A grinder's motor arm tilts 40 degrees each way against a fixed boss, and the operator reads the angle at the joint. Design the scale.

- It sits on a turned step of the arm, 89.84 mm in diameter and 11 mm long, between the arm's shoulder and the boss's face.
- The boss is 102 mm in diameter and carries the index mark, which ends just short of that face.
- The scale must read to 2 degrees.
- Its zero is set after assembly, then fixed. It must not rub on the boss as the arm tilts.
- There is no load beyond handling. Abrasive dust settles on it and is wiped off.
- Needed: 500 a year.

A loose ring can be turned to zero once the joint is together, which marks cut into the casting could not. I turn it from steel tube: 102 mm outside, flush with the boss, and 90 mm inside, so it slips on the step with 0.16 mm of play. An M3 set screw through the 6 mm wall fixes it.

The ring is 10.8 mm long in an 11 mm space. The 0.2 mm gap on the boss's side keeps it from rubbing.

There are 180 ticks, one every 2 degrees, which puts them 1.8 mm apart on the rim. Every fifth is longer, so tens of degrees stand out. They start at the edge next to the index mark and are cut as vees 0.25 mm wide and 0.2 mm deep, so wiping does not remove them. Zinc plating keeps the ring bright.

No tick is numbered. The long one that runs into the screw hole is the zero: it is set to the index mark with the arm untilted, and the tens are counted from it, four at most each way.

The part in build123d (millimetres):

```python
"""Arm ring."""

import math
from collections import namedtuple
from build123d import *

RIGHT = (1, 0, 0)
LEFT = (-1, 0, 0)
BACK = (0, 1, 0)
UP = (0, 0, 1)
LEAD_IN = 0.5
RIM_TICK_W, RIM_TICK_DEPTH = 0.25, 0.2
PITCH = {2: 0.4, 3: 0.5, 4: 0.7, 5: 0.8, 6: 1, 8: 1.25, 10: 1.5, 12: 1.75, 14: 1.5, 16: 2}  # coarse, but for M14
ARM_D = 102
ARM_RING_L = 11
RING_WALL = 6
RING_GAP = 0.2
RING_EDGE = 0.3
RING_TICKS = 180
MOTOR_RING_D = 104
MOTOR_RING_L = 12
SWIVEL_D = 96
SWIVEL_RING_L = 11
KNUCKLE_D = 72
TILT_RING_L = 6
SPINDLE_FLANGE_D = 52
SPINDLE_RING_D = 68
SPINDLE_RING_L = 14


def tan(angle):
    return math.tan(math.radians(angle))


def frame(at, way=UP, turn=0):
    """A place whose z points along way, turned about it; before the turn, its x lies along x, or along y if way does."""
    return Plane(at, x_dir=BACK if abs(Vector(way).X) > 0.999 else None if Vector(way).X else RIGHT, z_dir=way).location * Rot(0, 0, turn)


def outline(points, plane=Plane.XY, radius=0):
    with BuildSketch(plane) as sketch:
        with BuildLine():
            Polyline(*points, close=True)
        make_face()
        if radius:
            fillet(sketch.vertices(), radius)
    return sketch.sketch


def turned(profile, mode=Mode.ADD, place=Location(), radius=0):
    """A profile of (radius, z) points, revolved about the z of place."""
    revolve(place * outline(profile, Plane.XZ, radius), Axis.Z.located(place), mode=mode)


def ring(outside, inside, z0, z1, edge=LEAD_IN):
    """A sleeve, or a plain round if inside is 0, with broken edges."""
    r, b = outside / 2, inside / 2
    hollow = [(b + edge, z1), (b, z1 - edge), (b, z0 + edge), (b + edge, z0)] if inside else [(0, z1), (0, z0)]
    turned([(r - edge, z0), (r, z0 + edge), (r, z1 - edge), (r - edge, z1), *hollow])


def boss(places, way, d, length, mode=Mode.ADD):
    with Locations(*[frame(at, way) for at in places]):
        Cylinder(d / 2, length, align=(Align.CENTER, Align.CENTER, Align.MIN), mode=mode)


def drill(places, way, d, depth):
    boss(places, way, d, depth, Mode.SUBTRACT)


Holes = namedtuple("Holes", "name kind places way d depth pitch", defaults=[0])


def core_size(hole):
    """The drill that goes before a tap or reamer."""
    less = {"tap": hole.pitch or PITCH.get(hole.d), "ream": 0.25 if hole.d > 13 else 0.2}
    return math.floor(20 * (hole.d - less.get(hole.kind.split()[0], 0)) + 0.01) / 20


def drill_point(d):
    return d / 2 / tan(59)


def sink(chart):
    """Cuts the holes of a chart; under a blind thread or fit the drill goes deeper."""
    for hole in chart:
        drill(hole.places, hole.way, hole.d, hole.depth)
        if hole.kind in ("drill", "tap", "ream"):
            core, depth = core_size(hole), hole.depth + {"drill": 0, "tap": 3 * PITCH.get(hole.d, 0), "ream": 2}[hole.kind]
            with BuildPart(mode=Mode.PRIVATE) as bit:
                turned([(0, 0), (core / 2, 0), (core / 2, depth), (0, depth + drill_point(core))])
            add([frame(at, hole.way) * bit.part for at in hole.places], mode=Mode.SUBTRACT)


def tick_section(d, angle):
    """The vee of one tick, from its root to just outside a rim."""
    return [tuple(Vector(d / 2 + x * RIM_TICK_DEPTH, y * RIM_TICK_W).rotate(Axis.Z, angle))[:2] for x, y in ((-1, 0), (1, -1), (1, 1))]


def graduate(d, z, count, short, long):
    """Ticks engraved round a rim from its edge at z; every fifth is long."""
    for length, marks in ((short, [k for k in range(count) if k % 5]), (long, range(0, count, 5))):
        tick = extrude(outline(tick_section(d, 0), Plane.XY.offset(z)), length, both=True, mode=Mode.PRIVATE)
        add([Rot(0, 0, 360 * k / count) * tick for k in marks], mode=Mode.SUBTRACT)


def ring_ticks(length):
    return min(3.5, length * 0.4), min(6, length * 0.7)


def ring_screw(d, length, wall):
    """The thread of a scale ring's set screw"""
    return Holes("set screw", "tap through", [(d / 2, 0, (length + RING_GAP) / 2)], LEFT, 3, wall + 1)


def scale_ring(d, length, wall):
    """A ring of degrees, read at z = 0; it is set to zero on its step, and fixed by a set screw."""
    with BuildPart() as band:
        ring(d, d - 2 * wall, RING_GAP, length, RING_EDGE)
        graduate(d, 0, RING_TICKS, *ring_ticks(length))
        sink([ring_screw(d, length, wall)])
    return band.part


SCALES = {"arm": (ARM_D, ARM_RING_L, RING_WALL), "motor": (MOTOR_RING_D, MOTOR_RING_L, RING_WALL), "swivel": (SWIVEL_D, SWIVEL_RING_L, RING_WALL),
          "tilt": (KNUCKLE_D, TILT_RING_L, RING_WALL), "spindle": (SPINDLE_RING_D, SPINDLE_RING_L, (SPINDLE_RING_D - SPINDLE_FLANGE_D) / 2)}

result = scale_ring(*SCALES['arm'])
```
